Design the top of a drone's slide-in battery case, which users must not be able to open. Datum: the tray's rim for heights, the case's front edge and centre line in plan; mm.

- Tray: 31.2 x 72.5 outside, corner radii 1.5 in front and 2.5 behind, walls 1.0.
- Tunnel roof in the aircraft: 1.3 above the rim.
- Lithium pouch cell: top 1.0 below the rim, from 19.5 to 68.5 behind the front. It may swell into that gap.
- Circuit board: top 9.5 below the rim, loose in the tray. It may be held down at (-12.9, 17.7) and (7, 2.9), but not loaded.
- Tray's latch: at 69.8 behind the front its end lies 12.45 below the rim. It must rise 2.2 to release, and a hard thumb must not drive it into the cell.
- Flame-retardant case; 100,000 a year.

A case that stays shut, without screws in a 1 mm wall, points to ultrasonic welding. Both that and the fire risk suit flame-retardant ABS, moulded.

The plate is 1.0 mm thick, which leaves 0.3 mm under the tunnel's roof. As moulded, a ridge 0.5 mm wide and 0.3 mm high runs round the rim; it melts under the horn and makes the weld. A tongue 0.8 mm deep inside the tray's wall locates the lid, and keeps clear of the cell's middle, so the cell has its full 1.0 mm there.

Two posts reach down to 0.3 mm above the circuit board. They keep it from lifting, and stay off it while the horn shakes the lid: the board's thickness varies by 0.08 mm, and post and tray by about 0.05 mm each, 0.18 mm in all. That could close a gap of 0.1 mm; of 0.3 mm it leaves 0.12 mm.

At the tail a plate 8 mm wide hangs down to 10.0 mm below the rim. The latch can rise 2.2 mm to let go, and meets the plate about 0.2 mm later.

The part in CadQuery (millimetres):

```python
"""Battery lid. The tray's rim lies at z = 22.7 and the case's front edge at y = -15.5; y runs to the rear."""

import cadquery as cq

WALL = 1.0
DRAFT = 1.0
FINE_DRAFT = 0.6
GAP = 0.1
RAIL_Z = 11.4
PACK_HALF, PACK_Y, PACK_Z, PACK_CORNERS = 15.6, (-15.5, 57), (9.7, 23.7), (1.5, 2.5)
PACK_LID_Z = 22.7
PACK_RIB_Z = RAIL_Z + WALL
LATCH_STOP = (8, 1.2, 54.3, 12.7)  # wide, thick, y, z: keeps a thumb from forcing the latch into the cell
PACK_BOARD = (28.8, 17.4, 0.8)
PACK_POSTS = [(-12.9, 2.2), (7, -12.6)]

PACK_BOARD_TOP = PACK_RIB_Z + PACK_BOARD[2]


def pack_plan(wall=0.0):
    front, rear = (max(radius - wall, 0.5) for radius in PACK_CORNERS)
    return (
        cq.Sketch()
        .push([(0, sum(PACK_Y) / 2)])
        .rect(2 * (PACK_HALF - wall), PACK_Y[1] - PACK_Y[0] - 2 * wall)
        .reset()
        .vertices("<Y")
        .fillet(front)
        .reset()
        .vertices(">Y")
        .fillet(rear)
        .reset()
    )


def make_battery_lid():
    """The lid after welding."""
    rim = cq.Workplane("XY", origin=(0, 0, PACK_LID_Z))
    underside = cq.Workplane("YX", origin=(0, 0, PACK_LID_Z))  # faces down, with local x along y

    lid = rim.placeSketch(pack_plan()).extrude(PACK_Z[1] - PACK_LID_Z).faces(">Z").edges().chamfer(0.4)

    # the tongue that locates it for welding
    tongue = rim.placeSketch(pack_plan(WALL)).extrude(-0.8)
    tongue = tongue.cut(rim.placeSketch(pack_plan(2 * WALL)).extrude(-0.8))

    wide, thick, y, z = LATCH_STOP
    stop = underside.center(y, 0).rect(thick + 2 * GAP, wide).extrude(PACK_LID_Z - z, taper=FINE_DRAFT)

    lid = lid.union(tongue).union(stop)
    for x, y in PACK_POSTS:  # these keep the board from lifting, and end 0.3 above it to stay clear under the horn
        post = underside.center(y, x).circle(2.2 / 2).extrude(PACK_LID_Z - PACK_BOARD_TOP - 3 * GAP, taper=DRAFT)
        lid = lid.union(post)
    return lid


result = make_battery_lid()
```
